Everything in the base of a 60 kg wheeled robot stands on this part. Datum: floor, and the column's axis at x 0, y 0; front is -y. The mounting face is at z 36; keep 20 clear beneath, screw heads included.

Threads wanted: wheel brackets M6 at x ±150 and ±176, y -262 and -182; castor stops M6 (±110, 117); battery M5 (±45, -166), (±45, 82), (±128, -65), (±128, -19); wheel driver M4 (±66, -283); nose cover M5 (±100, -294); side covers M4, entering level at x ±165, y -100, -55, -10 and 48.

Screws from below: deck legs M8 (±74, -160), (±128, 76); castor pivot M6 (±18, 83), (±18, 151).

Wheels turn outside x ±205 on an axle at y -222. Castors sweep 40 mm round (±182, 117); their pivot carries the rear at y 117.

The part needn't be light: weight this far down steadies a tall robot. 12 a year.

With every mounting on one level, a flat plate does the job. I cut it by laser from 8 mm S235, then drill and tap it in a jig. It weighs about 10 kg, at the height where weight steadies the robot.

If all 589 N stood midway between axle and pivot, 339 mm apart, the plate would see 50 N m. Across its 330 mm width that is 50,000 / 3,520 = 14 MPa. The thickness is settled by the threads instead: an M4 hole in the edge keeps 2 mm of steel above and below, and the M6 threads get 8 mm of depth.

The outline follows the neighbours. It is 392 mm wide at the wheels, 9 mm inside them, and 330 along the flanks, where the side covers' screws enter the edge. At the rear it narrows to 260, which leaves the castors at least 10 mm to swivel. The underside lies 28 mm up, and M8 button heads come down to about 24.

The model, in build123d:

```python
"""Chassis. Here z 0 is the plate's underside, 28 above the floor, so the mounting face is at z 8; x and y are the brief's."""

from collections import namedtuple
from functools import cache
from build123d import *

PITCH = {2: 0.4, 2.5: 0.45, 3: 0.5, 4: 0.7, 5: 0.8, 6: 1, 8: 1.25}
CLEARANCE = {2: 2.4, 2.2: 2.6, 2.5: 2.9, 2.9: 3.4, 3: 3.4, 4: 4.5, 5: 5.5, 6: 6.6, 8: 9}
Bore = namedtuple("Bore", "at way d depth tapped blind", defaults=[False])
CHASSIS_Z = 36
CHASSIS_FLANK = 165
CHASSIS_FRONT = -306
DECK_Z = 200
DECK_PLATE = 8
AXLE_Y = -222
MOTOR_FACE = 196
BRACKET_HOLES = [(x, y) for x in (-46, -20) for y in (-40, 40)]
CASTOR_Y = 117
BRIDGE_STOP_X = 110
PIVOT_LENGTH = 80
PIVOT_BLOCK = (52, 12, 25)
PIVOT_SCREWS = 36
UNDER_DECK = DECK_Z - DECK_PLATE
BATTERY = (220, 210, 140)
BATTERY_Y = -42
STRAP_X = 45
STRAP = 2
STRAP_FOOT = 24
STRAP_SPAN = BATTERY[1] + 2
STRAP_HOLE = 8
STOP_PITCH = 46
LEGS = [(s * x, y) for s in (-1, 1) for x, y in ((74, -160), (128, 76))]
HEM_SCREWS = {"lobe": (-100, -55), "rear": (-10, 48)}
NOSE_SCREWS = [(100, -294, CHASSIS_Z), (100, -160, DECK_Z)]
UNITS = {"Computer": (130, 72, 48, (0, 108, DECK_Z), 0), "Wheel driver": (120, 42, 30, (0, -283, CHASSIS_Z), 0),
         "Contactor": (40, 44, 52, (-114, -38, DECK_Z), 90), "Converter": (26, 48, 22, (-104, 28, DECK_Z), 90), "Scanner": (60, 60, 42, (0, -104, DECK_Z), 0),
         "Safety relay": (114, 99, 23, (0, 120, UNDER_DECK), 0)}
EAR = 6


def rod(at, way, d, length):
    return Solid.make_cylinder(d / 2, length, Plane(at, z_dir=way))


def turned(profile):
    """The solid that a profile of (diameter, z) makes about z."""
    return Solid.revolve(Face(Wire.make_polygon([(d / 2, 0, z) for d, z in profile])), 360, Axis.Z)


def pair(d):
    """Two places on a circle, along x."""
    return [(-d / 2, 0), (d / 2, 0)]


def drilled(bore):
    """The room that a hole takes; a tapped or blind one ends in its drill's point."""
    if not (bore.tapped or bore.blind):
        return rod(bore.at, bore.way, bore.d, bore.depth)
    core, floor = (bore.d - PITCH[bore.d], bore.depth + 1.6 * PITCH[bore.d]) if bore.tapped else (bore.d, bore.depth + 0.5)
    shape = turned([(0, 0), (bore.d, 0), *[(bore.d, bore.depth), (core, bore.depth)] * bore.tapped, (core, floor), (0, floor + 0.3 * core)])
    return shape.moved(Location(Plane(bore.at, z_dir=bore.way)))


def cut(*tools):
    add(list(tools), mode=Mode.SUBTRACT)


def pierce(holes):
    for x, y, d in holes:
        with Locations((x, y)):
            Circle(d / 2, mode=Mode.SUBTRACT)


STRAP_SCREWS = [(x * STRAP_X, BATTERY_Y + y * (STRAP_SPAN / 2 + STRAP + STRAP_FOOT - STRAP_HOLE)) for x in (-1, 1) for y in (-1, 1)] + [
    (x * (BATTERY[0] / 2 + STRAP + STRAP_FOOT - STRAP_HOLE), BATTERY_Y + y * STOP_PITCH / 2) for x in (-1, 1) for y in (-1, 1)]
OUTER_BLOCK = (PIVOT_LENGTH - PIVOT_BLOCK[1]) / 2


def pivot_screws(block):
    return [(x, CASTOR_Y + s * block) for s in (-1, 1) for x, _ in pair(PIVOT_SCREWS)]


def unit_place(name):
    at, turn = UNITS[name][3:]
    return Pos(at) * Rot(180 * (at[2] == UNDER_DECK), 0, turn)


def unit_screws(name):
    return [(unit_place(name) * Pos(s * (UNITS[name][0] / 2 + EAR), 0, 0)).position for s in (-1, 1)]


def unit_holes(z):
    """The tapped holes of the units that stand at that height."""
    return [(p.X, p.Y, 4) for name in UNITS if UNITS[name][3][2] == z for p in unit_screws(name)]


def chassis_edge_holes():
    return [Bore((s * CHASSIS_FLANK, y, DECK_PLATE / 2), (-s, 0, 0), 4, 7.5, True) for s in (-1, 1) for ys in HEM_SCREWS.values() for y in ys]


@cache
def make_chassis():
    half = [(MOTOR_FACE, CHASSIS_FRONT), (MOTOR_FACE, -155), (CHASSIS_FLANK, -115), (CHASSIS_FLANK, 62), (130, 98), (130, 135), (40, 165)]
    with BuildPart() as part:
        with BuildSketch() as outline:
            Polygon(*half, *[(-x, y) for x, y in half[::-1]], align=None)
            fillet(outline.vertices(), 8)
            pierce([*((s * (MOTOR_FACE + x), AXLE_Y + y, 6) for s in (-1, 1) for x, y in BRACKET_HOLES), *((s * BRIDGE_STOP_X, CASTOR_Y, 6) for s in (-1, 1)),
                    *((x, y, CLEARANCE[6]) for x, y in pivot_screws(OUTER_BLOCK)), *((x, y, 5) for x, y in STRAP_SCREWS),
                    *((x, y, CLEARANCE[8]) for x, y in LEGS), *unit_holes(CHASSIS_Z),
                    *((s * NOSE_SCREWS[0][0], NOSE_SCREWS[0][1], 5) for s in (-1, 1))])
        extrude(amount=DECK_PLATE)
        cut(*map(drilled, chassis_edge_holes()))
    return part.part


result = make_chassis()
```
